A small centrifugal pump has an impeller whose six vanes hang from a disc. Design the ring that closes their lower side, turns with them and guides water into the eye. It is joined to them for good.

Datum: the plane of the vane tips, on the shaft's axis.
- Vanes: glass-filled PA6, 1.3 mm thick at the tip, curved from radius 9.5 mm at 0° through 14.5 mm at −27° to 17.8 mm at −60°.
- Duct neck: a fixed bore, 41.9 mm narrowing to 41.8 mm, from 4.7 mm to 0.2 mm below the datum. The shaft may sit 0.5 mm off its centre.
- Water: 1.2 L/s upward through the eye, at 0.05 bar.

Speed 3,000 rpm, in filtered pool water with some fine sand. 80,000 a year.

The ring is welded to the vanes, so it uses the same plastic, PA6 with 30% glass, and is moulded separately because a closed impeller couldn't leave a simple mould.

Its outside is 40 mm. In the 41.8 mm neck that leaves 0.9 mm all round: enough for a shaft 0.5 mm off centre and a grain of sand, at the cost of some leakage back to the inlet.

The eye is 31 mm across, so 1.2 L/s enters at 1.6 m/s. Below it the inside opens out as a cone to 37.2 mm and leads the water in. The ring is 5 mm high in all, and most of that runs inside the neck.

Six curved pockets, 0.8 mm deep and 1.4 mm wide, take the vane tips. They set the ring's angle and centre before welding, with about 0.05 mm on each side of a vane. The mould parts at the top face, where these pockets open.

The vane tips are flat. On a flat floor an ultrasonic weld would have no edge at which to start melting, and would take unevenly. So each pocket's floor has a pointed ridge along its middle, 0.4 mm wide and 0.35 mm high, which stops just short of the eye. Before welding the vanes stand on the ridges, still 0.45 mm deep in the pockets. The ridge's section of 0.07 mm² then melts into the 0.08 mm² of room beside the vane, so the ring still seats fully.

CAD program (FreeCAD, mm):

```python
"""Impeller ring. The impeller's lower shroud, welded onto the vanes; it runs in the duct's neck.

Z is the shaft's axis, upward. The brief's datum, the plane of the vane tips, is the pockets' floor at z = 108.7.
"""

import FreeCAD as App
import Part
from FreeCAD import Vector
from math import cos, degrees, radians, sin

IMPELLER_D = 40
EYE_D = 31
RING_Z = 104.5
VANE_Z = 109.5
VANES = 6
VANE_R = 17.8
RIDGE_W, RIDGE_HIGH = 0.4, 0.35  # melts in the weld

Z = Vector(0, 0, 1)


def polar(r, angle):
    return Vector(r * cos(radians(angle)), r * sin(radians(angle)), 0)


def turned(profile):
    """A solid of revolution from (radius, height) points."""
    points = [Vector(x, 0, z) for x, z in profile]
    return Part.Face(Part.makePolygon(points + points[:1])).revolve(Vector(0, 0, 0), Z, 360)


def around(shape, angles):
    return [shape.rotated(Vector(0, 0, 0), Z, a) for a in angles]


def vane_line():
    """The middle of a vane, from its inner end."""
    return Part.Arc(polar(9.5, 0), polar(14.5, -27), polar(VANE_R, -60)).toShape()


def along(line, t):
    """The point at a fraction of the line's length, and the direction there away from the arc's centre."""
    first, last = line.FirstParameter, line.LastParameter
    point = line.valueAt(first + t * (last - first))
    return point, (point - line.Curve.Center).normalize()


def vanes(by=0.0):
    """Swept back for anticlockwise running, seen from above."""
    line = vane_line()
    half = (1.7 + 2 * by) / 2
    (start, out0), (middle, out1), (end, out2) = [along(line, t) for t in (0, 0.5, 1)]
    back = line.Curve.Axis.cross(out0) * -half
    ahead = line.Curve.Axis.cross(out2) * half
    edges = [
        Part.Arc(start + out0 * half, middle + out1 * half, end + out2 * half).toShape(),
        Part.Arc(end + out2 * half, end + ahead, end - out2 * half).toShape(),
        Part.Arc(end - out2 * half, middle - out1 * half, start - out0 * half).toShape(),
        Part.Arc(start - out0 * half, start + back, start + out0 * half).toShape(),
    ]
    return around(Part.Face(Part.Wire(edges)), range(0, 360, 360 // VANES))


def weld_ridges():
    """A pointed ridge along the middle of each pocket's floor, where the weld starts to melt. It stops short of the eye."""
    line = vane_line()
    start, out = along(line, 0.6)
    root = -0.2 * RIDGE_HIGH  # its flanks run on into the floor
    points = [
        start - out * (0.6 * RIDGE_W) + Z * root,
        start + Z * RIDGE_HIGH,
        start + out * (0.6 * RIDGE_W) + Z * root,
    ]
    section = Part.Face(Part.makePolygon(points + points[:1]))
    sweep = degrees(0.4 * (line.LastParameter - line.FirstParameter))
    ridge = section.revolve(line.Curve.Center, line.Curve.Axis, sweep)
    return around(ridge.translated(Vector(0, 0, VANE_Z - 0.8)), range(0, 360, 360 // VANES))


r = IMPELLER_D / 2
ring = turned([(r - 1.4, RING_Z), (r - 0.06, RING_Z), (r, VANE_Z), (EYE_D / 2, VANE_Z), (EYE_D / 2, VANE_Z - 2.1)])
for vane in vanes(-0.15):
    ring = ring.cut(vane.translated(Vector(0, 0, VANE_Z - 0.8)).extrude(Vector(0, 0, 1.8)))
ring = ring.fuse(weld_ridges()).removeSplitter()

result = ring
Part.show(result)
```
